In each front arm a wiring harness runs through a carbon tube with a 44 mm bore. It must not rattle against the wall or chafe at the tube's ends. I need a support for it near each end of the tube.

The harness is a braided bundle 13.5 mm across, and it should run on the tube's axis. It comes from the bench with its plugs already on, and together those are wider than the bundle. So the support has to go on from the side, then travel into the tube with the harness. There is at least 15 mm of free length at each place. The rotor shakes the arm at 20 to 40 Hz, and water and spray mix get in. Four per drone makes 12,000 a year.

The support has one constant outline, so I die-cut it from 10 mm EPDM sheet. That needs only a simple cutting tool, and the rubber takes up vibration and stands water.

The disc is 44 mm across, the same as the bore, and is glued in place. A 13.5 mm hole in its centre holds the bundle on the axis, with 15 mm of rubber all round it. At 10 mm thick it sits square in the tube and stays within the 15 mm available.

A 0.6 mm slit runs from the hole to the rim on one side only. The disc is opened there, put round the finished harness and let close again, so no plug has to pass the hole. Once in the tube, the wall keeps the slit from opening. The far side stays whole, so it remains one piece to handle.

CAD program (CadQuery, mm):

```python
"""Tube grommet."""

import cadquery as cq

TUBE_D = 50
TUBE_WALL = 3
BUNDLE_D = 13.5
SLIT = 0.6


def make_tube_grommet():
    """Slit: it is put round the harness and pushed into the tube's end with it."""
    slit = cq.Workplane("XY").box(SLIT, TUBE_D, 10, centered=(True, False, False))
    return (
        cq.Workplane("XY")
        .circle(TUBE_D / 2 - TUBE_WALL)
        .circle(BUNDLE_D / 2)
        .extrude(10)
        .cut(slit)
    )


result = make_tube_grommet()
```
